A bench meat grinder weighing 38 kg is lifted by one handle on top of its cover.

Requirements, from the cover's top surface midway between the screws:
- Two M6 screws come up through the cover, 96 mm apart, and reach 10.5 mm above it.
- Lifting load 380 N, straight up, taken in the middle.
- Room for four fingers of a bare hand: at least 75 mm wide and 30 mm high.
- When the machine works, its feed tray rests on the handle's top, 51 mm up, with 50 N. The tray's fork straddles the bar with a 24 mm gap, reaches 22 mm down and leans by 3 degrees.
- Wet, greasy hands; daily wiping with detergent.
- 3,000 a year.

A plain U bridge gives the hand a bar and the tray a level seat. I mould it in black phenolic, which is rigid, does not rust and needs no paint, with two threaded metal inserts, 7 mm across and 12 mm long, moulded into the feet. Threads cut in phenolic itself would crumble.

The bar is 20 mm wide and 13.5 mm deep. Taken as a rectangle on a 96 mm span, 380 N in the middle gives 9,120 N mm / 607 mm³ = 15 MPa; the rounded edges and falling faces leave about 468 mm³, which raises it to 19.5 MPa. Phenolic moulding compound breaks at about 70 MPa in bending, so the bar has about 3.5 times the strength it needs. Width is limited by the tray's fork: 20 mm leaves 2 mm each side, and the 3 degree lean uses about 1 mm of it.

The opening is 82.5 mm wide and 37.5 mm high. The bar's faces fall away by 0.6 mm from the middle to each side, so the two mould halves release it, and the edges are rounded to 4.5 mm for the fingers.

The model, in FreeCAD:

```python
"""Handle."""

import FreeCAD as App
import Part
from FreeCAD import Vector

HANDLE_SPAN = 96
HANDLE_H = 51
HANDLE_R = 17
HANDLE_W = 20
HANDLE_T = 13.5
INSERT_D, INSERT_L = 7, 12

y, z = HANDLE_SPAN / 2, HANDLE_H - HANDLE_T / 2

w, t = HANDLE_W / 2, HANDLE_T / 2
points = [(w, 0.6 - t), (w, t - 0.6), (0, t), (-w, t - 0.6), (-w, 0.6 - t), (0, -t), (w, 0.6 - t)]  # drafted from the parting
profile = Part.Face(Part.makePolygon([Vector(px, y + py, 0) for px, py in points]))

leg = profile.extrude(Vector(0, 0, z - HANDLE_R))
corners = [
    e for e in leg.Edges
    if e.BoundBox.ZLength > 1 and abs(e.CenterOfMass.x) > w - 0.01
]
leg = leg.makeFillet(4.5, corners)

# the top of the leg is the section for the bend and the grip
section = max(leg.Faces, key=lambda f: f.CenterOfMass.z)
bend_center = Vector(0, y - HANDLE_R, z - HANDLE_R)
bend = section.revolve(bend_center, Vector(1, 0, 0), 90)
grip = section.rotated(bend_center, Vector(1, 0, 0), 90).extrude(
    Vector(0, -2 * (y - HANDLE_R), 0)
)

other_leg = leg.mirror(Vector(0, 0, 0), Vector(0, 1, 0))
other_bend = bend.mirror(Vector(0, 0, 0), Vector(0, 1, 0))

inserts = [
    Part.makeCylinder(INSERT_D / 2, INSERT_L, Vector(0, iy, 0))
    for iy in (-HANDLE_SPAN / 2, HANDLE_SPAN / 2)
]

handle = leg.multiFuse([bend, grip, other_bend, other_leg]).removeSplitter()
handle = handle.cut(inserts)

result = handle
Part.show(result)
```
